Please design the ring that carries the magnets of our outrunner motor and closes their magnetic circuit. Heights are from the motor's mounting face.

- **Above:** the bell has a spigot 131.94 mm across, from 56 mm up to a shoulder at 62 mm. Its rim is 144 mm across, and the ring must not stand out past it.
- **Inside:** the magnet ring is 131.9 mm across, from 22 to 54 mm. It has 42 poles, each 8 mm wide, with at most 1.0 T at their backs.
- **Below:** the fixed base ends at 14 mm and is 143 mm across. Nothing may touch it.

The ring turns at up to 2,100 rpm and passes 62 N m to the bell. Cooling air carries spray mist. We need 3,200 a year.

The ring has to conduct flux, so it is steel: S235, turned from seamless tube, which leaves little to cut and no weld in the magnetic path. Bare, it would rust in the spray mist, and the rust would creep under the adhesive, so the ring is painted. Only the bore is masked, over its whole height: the magnets go in from below with 0.05 mm to spare all round, which a coat of paint would fill. The adhesive must also cover the strip between magnets and spigot, and the 5 mm of bore below the magnets is painted by brush once they are bonded.

The bore is 132 mm. That leaves 0.06 mm on the bell's spigot and 0.1 mm on the magnets, enough for adhesive. The outside is 138 mm, 3 mm inside the bell's rim all round.

The wall is therefore 3 mm. Half of each pole's flux turns each way, so the wall carries 1.0 T x 4/3 = 1.3 T, below saturation for mild steel.

The ring runs from 17 to 62 mm. It butts on the bell's shoulder and stays 3 mm clear of the base. About 5 mm of spigot is bonded: 62 N m / 66 mm over 2,070 mm² is 0.45 MPa, little for a structural adhesive.

All four edges have 0.5 mm chamfers, which lead the spigot and magnets in. A groove 1 mm wide and 0.5 mm deep runs round the outside at 55 mm.

CAD program (build123d, mm):

```python
"""Rotor can."""

from build123d import *

CUT = Mode.SUBTRACT
CAN_D, CAN_BORE, CAN_Z, BELL_Z, CAN_SEAM = 138, 132, 17, 62, (55, 1, 0.5)      # the seam's height, width and depth


def outline(points, plane=Plane.XY):
    """A sketch through (u, v) or (u, v, corner radius)."""
    with BuildSketch(plane) as sketch:
        Polygon(*(p[:2] for p in points), align=None)
        for u, v, radius in (p for p in points if len(p) == 3):
            fillet(sketch.vertices().sort_by_distance((u, v, 0))[0], radius)
    face = sketch.sketch.face()
    return face if face.normal_at().dot(plane.z_dir) > 0 else -face


def revolved(profile, plane=Plane.XY):
    """(radius, height) points turned about the plane's normal."""
    return plane * Solid.revolve(outline(profile, Plane.XZ), 360, Axis.Z)


def turn(profile, plane=Plane.XY, mode=Mode.ADD):
    add(revolved(profile, plane), mode=mode)


with BuildPart() as can:
    turn([(CAN_BORE / 2, CAN_Z), (CAN_D / 2, CAN_Z), (CAN_D / 2, BELL_Z), (CAN_BORE / 2, BELL_Z)])
    chamfer(can.edges().filter_by(GeomType.CIRCLE), 0.5)
    z, width, depth = CAN_SEAM
    turn([(CAN_D / 2 - depth, z), (CAN_D, z), (CAN_D, z + width), (CAN_D / 2 - depth, z + width)], mode=CUT)

result = can.part
```
